A robot's upper arm turns on a small upright drive, held in a two-part sleeve below the shoulder. Design the removable rear part; the front part belongs to the shoulder bracket.

Heights are from the drive's output face, upward:
- Drive: Ø58, from 2.5 to 55. A 3 mm pin stands 1.5 mm out of its rear at height 16 and keys it against turning.
- The halves part on the drive's axis. The front one has M4 threads at 41 mm to each side, heights 23 and 41.
- The arm turning below reaches height 1.5.
- Twist up to 18 N m; bending about 15 N m with the arm stretched out.
- It is visible, so no screw heads may stand out.

Two per robot, 300 a year.

At 18 N m on a 29 mm radius the drive's skin pulls with 620 N. Clamping holds that, and the key pin in its 3.2 mm hole is the backup at 88 MPa.

The half is milled from 7075 plate, tumbled and anodised. Outside it is a rounded square of 70 mm, which leaves 6 mm of wall at the flats. It stops 0.5 mm short of the parting plane, so that the screws close on the drive and not on the other half.

A lug on each side reaches 47 mm out and takes two M4 screws. Their heads sink 4 mm into it, with 4.5 mm of metal underneath. The lower edge is at 2.5 mm, 1 mm clear of the turning arm. The bore ends at 57 mm under a 7 mm roof, which covers the drive and ties the wall together.

CAD program (CadQuery, mm):

```python
"""Sleeve half. X is forward and Z up along the drive's axis; the drive's output face is at z = -136."""

import math
import cadquery as cq

YAW_DROP = 134
SPLIT = 0.5

NOSE = 2.5  # output face above the housing
END = -55
KEY_D, KEY_Z = 3, -16  # cross pins through housing and ring gear: diameter, height
DRIVE_D = 58

ARM_YAW_FACE = -2
SLEEVE_R, SLEEVE_CORNER, SLEEVE_TOP, SLEEVE_LUG = 35, 28, -72, (47, 9, -122, -86)  # lug: reach, thickness, from, to
SLEEVE_BOTTOM = ARM_YAW_FACE - YAW_DROP + NOSE
SCREW_HOLE, SCREW_HEAD, SCREW_GRIP = 4.5, 7 + 0.5, 5.5
SCREW_SEAT, COUNTERBORE = -5, 20
SLEEVE_SCREWS = [(y, z) for y in (-41, 41) for z in (-113, -95)]


def wrap(plane, arcs):
    """Arcs (u, v, radius) joined by tangents, anticlockwise; a negative radius is a hollow."""
    normals = [
        math.atan2(vb - va, ub - ua) - math.acos((ra - rb) / math.hypot(ub - ua, vb - va))
        for (ua, va, ra), (ub, vb, rb) in zip(arcs, arcs[1:] + arcs[:1])
    ]

    def on(arc, angle):
        u, v, radius = arc
        return u + radius * math.cos(angle), v + radius * math.sin(angle)

    for k, arc in enumerate(arcs):
        sweep = (normals[k] - normals[k - 1]) % math.copysign(math.tau, arc[2])
        start = on(arc, normals[k - 1])
        plane = plane.lineTo(*start) if k else plane.moveTo(*start)
        plane = plane.threePointArc(on(arc, normals[k - 1] + sweep / 2), on(arc, normals[k]))
    return plane.close()


r, (reach, lug, low, high) = SLEEVE_R, SLEEVE_LUG
bottom, c = SLEEVE_BOTTOM, SLEEVE_R - SLEEVE_CORNER

# Plan of the sleeve round the yaw drive, with its lugs
quarter = [(c, c, SLEEVE_CORNER), (lug + 6, r + 6, -6), (lug - 4, reach - 3, 4)]
half = quarter + [(-x, y, radius) for x, y, radius in reversed(quarter)]
plan = wrap(
    cq.Workplane("XY", origin=(0, 0, bottom)),
    half + [(-x, -y, radius) for x, y, radius in half],
).extrude(SLEEVE_TOP - bottom)

# Front view, behind the split
right = [
    (r - 9, bottom - 5, 9),
    (r + 6, low - 7, -6),
    (reach - 5, low + 5, 5),
    (reach - 5, high - 5, 5),
    (r + 6, high + 7, -6),
    (r - 20, -72, 20),
]
front = wrap(
    cq.Workplane("YZ", origin=(-SPLIT, 0, 0)),
    right + [(-y, z, radius) for y, z, radius in reversed(right)],
).extrude(-(r + 5))

bore = (
    cq.Workplane("XY", origin=(0, 0, bottom))
    .circle(DRIVE_D / 2)
    .extrude(ARM_YAW_FACE - YAW_DROP - END + 2 - bottom)
)
key_hole = (
    cq.Workplane("YZ")
    .center(0, ARM_YAW_FACE - YAW_DROP - KEY_Z)
    .circle((KEY_D + 0.2) / 2)
    .extrude(-(r + 5))
)

# Clearance holes, counterbored above the heads' seats
screws = cq.Workplane("YZ", origin=(SCREW_SEAT, 0, 0)).pushPoints(SLEEVE_SCREWS)
holes = screws.circle(SCREW_HOLE / 2).extrude(SCREW_GRIP)
heads = (
    cq.Workplane("YZ", origin=(SCREW_SEAT, 0, 0))
    .pushPoints(SLEEVE_SCREWS)
    .circle(SCREW_HEAD / 2)
    .extrude(-COUNTERBORE)
)

result = plan.intersect(front).cut(bore).cut(key_hole).cut(holes).cut(heads)
```
